Design the motor housing of a robot's knee drive. The leg is bolted to the drive's front, and the drive is held only by this housing's rear end, so the housing also carries hip loads. Heights are from the drive's mounting face, in mm.

- Output ring gear: flange 107 across, back at 16.5, pilot 92.96 up to 23.8; on a 99 circle, eight M4 screws every 45° from 22.5° and two M3 at 0 and 180°.
- Input ring gear: 63 across, 60 over six flats, up to 42.1; it takes 71 N m.
- Rotor bearings: two of 20 x 27 x 4, at 43.5 and 49.5.
- Stator: 93.96 across, 33 to 60, with windings 3 beyond each end. Rotor bore 68, from 32.5.
- Circuit board at 64.5: three M2.5 on 98.4, at 73, 222 and 287°.
- Leg coupling: bore 104.4, face at 60; eight M4 on 112, every 45° from 22.5°, and a 4 mm dowel at 180°. A 4.8 mm cable crosses its rim at 45°.
- Through the coupling: 220 N m of torque, and 1.3 kN acting 78 mm away.
- 400 a year.

Gears, rotor and stator must share one axis, so the housing is turned from 7075. The web between gears and stator keeps any one set-up from reaching all the seats, so it takes two. The gears' seats and the 107 mm rim round them are cut from the front. Then the housing is turned round, which hides those seats, so it is clocked to 0.01 mm on the rim, and the stator's seat, both bearings' seats and the spigot are cut from the rear, the front bearing's with a hooked bar through the rib.

The input gear lies inside the rotor. A cup round it, 66.4 mm across, leaves 1.7 mm of wall at the gear's corners and 0.8 mm to the rotor. Six flats in the cup hold the gear against its 71 N m. A hub behind the cup takes both bearings, with a rib between them.

Round the stator the outside is cut down to 98 mm, which leaves a 2 mm wall. The leg's 220 N m gives it 220,000 / (2π x 48² x 2) = 7.6 MPa of shear, and the 1.3 kN at 78 mm gives 1,300 x 78 / (π x 48² x 2) = 7.0 MPa of bending, so more metal there would only be weight.

At the rear a flange 120 mm across and 6 thick takes the coupling's screws and dowel, and a spigot of 104.32 centres it. A 12 mm notch in the flange lets the cable cross.

The part in FreeCAD (millimetres):

```python
"""Knee motor housing. A rib in its hub stands between the rotor's bearings. The knee's housing has a flange and a spigot for its coupling in place of a cap."""

import math
import FreeCAD as App
import Part
from FreeCAD import Vector

LEAD = 0.4  # lead-in chamfer
SLIP = 0.04  # play of gear pilots and bonded seats, off the shaft
CLOSE = 0.02  # by which a bearing's seat is tight, and a journal or dowel slides
PITCH = {2.5: 0.45, 3: 0.5, 4: 0.7, 5: 0.8, 6: 1}
CLEAR = {2.5: 2.9, 3: 3.4, 4: 4.5, 5: 5.5, 6: 6.6}
SOCKET_ANGLES = (-45, 45)
BOARD_ANGLES = (73, 222, 287)


class LARGE:
    od = 107
    mount_circle, mount_screw, mount_count, mount_length, flange = 99, 4, 8, 30, 5
    close_screw = 3
    ring_flange, room = (14, 16.5), 93
    web, hub, ball, balls_at = (42.1, 44), 32, (20, 27, 4), (43.5, 49.5)
    stator, stack = 94, (33, 60)
    board_at, board_circle = 64.5, 98.4
    band = (30, 54, 98)


class INPUT:
    flats, corners, cup, web = 60, 63, 66.4, (27.5, 29.2)


class COUPLING:
    od, face, spigot = 120, 60, 104.4
    circle, count, screw, dowel, notch = 112, 8, (4, 16), (4, 10), 12


Z = Vector(0, 0, 1)


def polar(radius, angle):
    return Vector(radius * math.cos(math.radians(angle)), radius * math.sin(math.radians(angle)), 0)


def bolt_circle(diameter, count, start=None):
    """Evenly spaced points, which straddle the x axis unless a start angle is given."""
    return [polar(diameter / 2, (180 / count if start is None else start) + k * 360 / count) for k in range(count)]


def chamfered(profile):
    """A profile of (diameter, z), in which a third number chamfers that corner."""
    points = [Vector(p[0] / 2, 0, p[1]) for p in profile]
    outline = []
    for k, p in enumerate(points):
        ends = (points[k - 1], points[(k + 1) % len(points)])
        outline += [p + (q - p).normalize() * profile[k][2] for q in ends] if len(profile[k]) > 2 else [p]
    return outline


def turned(profile):
    """Revolves a profile about z."""
    outline = chamfered(profile)
    return Part.Face(Part.makePolygon(outline + outline[:1])).revolve(Vector(0, 0, 0), Z, 360)


def holes(points, z, steps, way=1):
    """Stepped holes: each step is (diameter, depth), from a face at z toward +z or -z."""
    profile, start = [(0, 0)], 0
    for d, depth in steps:
        profile += [(d, way * start), (d, way * depth)]
        start = depth
    drill = turned([*profile, (0, way * start)])
    return [drill.translated(p + Z * z) for p in points]


def tapped(size, depth):
    """The steps of a blind thread with room under the tap."""
    return [(size, depth), (size - PITCH[size], depth + 3 * PITCH[size])]


def input_ring_outline(radius=10):
    """Round, with six flats that take the torque."""
    flat, corner = INPUT.flats / 2, INPUT.corners / 2
    x = flat - radius
    y = math.sqrt((corner - radius) ** 2 - x ** 2)
    turn = math.degrees(math.atan2(y, x))
    low, high = Vector(flat, -y, 0), Vector(flat, y, 0)
    sector = [
        Part.Arc(polar(corner, -turn), Vector(x, -y, 0) + polar(radius, -turn / 2), low).toShape(),
        Part.LineSegment(low, high).toShape(),
        Part.Arc(high, Vector(x, y, 0) + polar(radius, turn / 2), polar(corner, turn)).toShape(),
        Part.Arc(polar(corner, turn), polar(corner, 30), polar(corner, 60 - turn)).toShape(),
    ]
    edges = [edge.rotated(Vector(0, 0, 0), Z, 60 * k) for k in range(6) for edge in sector]
    return Part.Face(Part.Wire(edges))


def flange_notch():
    """The ankle's cable crosses the flange here."""
    notch = Part.makeBox(LARGE.od / 2, COUPLING.notch, COUPLING.face - LARGE.band[1],
                         Vector(LARGE.od / 2, -COUPLING.notch / 2, LARGE.band[1]))
    notch = notch.makeFillet(3.2, [e for e in notch.Edges if e.BoundBox.ZLength > 1])
    return notch.rotated(Vector(0, 0, 0), Z, SOCKET_ANGLES[1])


u, c = LARGE, COUPLING

(front, rear), seat, rib = u.balls_at, u.ball[1] - CLOSE, u.ball[1] - 2
hub_end = rear + u.ball[2]
spigot = c.spigot - 2 * SLIP

housing = turned([
    (0, INPUT.web[0]), (u.room, INPUT.web[0]), (u.room, u.ring_flange[1], 0.3), (u.od, u.ring_flange[1], LEAD),
    (u.od, u.band[0]), (u.band[2], u.band[0]), (u.band[2], u.band[1]),
    (c.od, u.band[1], 0.5), (c.od, c.face, LEAD), (spigot, c.face), (spigot, u.board_at, LEAD), (0, u.board_at)])
housing = housing.cut(turned([
    (0, u.board_at), (u.stator + 0.6, u.board_at), (u.stator, u.board_at - 0.3), (u.stator, u.stack[0]), (u.stator - 2.5, u.stack[0]),
    (u.stator - 2.5, INPUT.web[1]), (INPUT.cup, INPUT.web[1]), (INPUT.cup, u.web[1]),
    (u.hub, u.web[1]), (u.hub, hub_end), (seat + 2 * LEAD, hub_end), (seat, hub_end - LEAD), (seat, rear), (rib, rear), (rib, front + u.ball[2]),
    (seat, front + u.ball[2]), (seat, u.web[0] + LEAD), (seat + 2 * LEAD, u.web[0]), (0, u.web[0])]))
housing = housing.cut(input_ring_outline().translated(Z * INPUT.web[0]).extrude(Z * (u.web[0] - INPUT.web[0])))

cuts = holes(bolt_circle(u.mount_circle, u.mount_count), u.ring_flange[1], tapped(u.mount_screw, u.mount_length - u.flange - u.ring_flange[1] + 1.5))
cuts += holes(bolt_circle(u.mount_circle, 2, 0), u.ring_flange[1], tapped(u.close_screw, 8))
cuts += holes([polar(u.board_circle / 2, a) for a in BOARD_ANGLES], u.board_at, tapped(2.5, 5.2), -1)
cuts += holes(bolt_circle(c.circle, c.count), u.band[1], [(CLEAR[c.screw[0]], c.face - u.band[1])])
cuts += holes([Vector(-c.circle / 2, 0, 0)], u.band[1], [(c.dowel[0] + CLOSE, c.face - u.band[1])])
cuts.append(flange_notch())
for tool in cuts:
    housing = housing.cut(tool)

result = housing.removeSplitter()
Part.show(result)
```
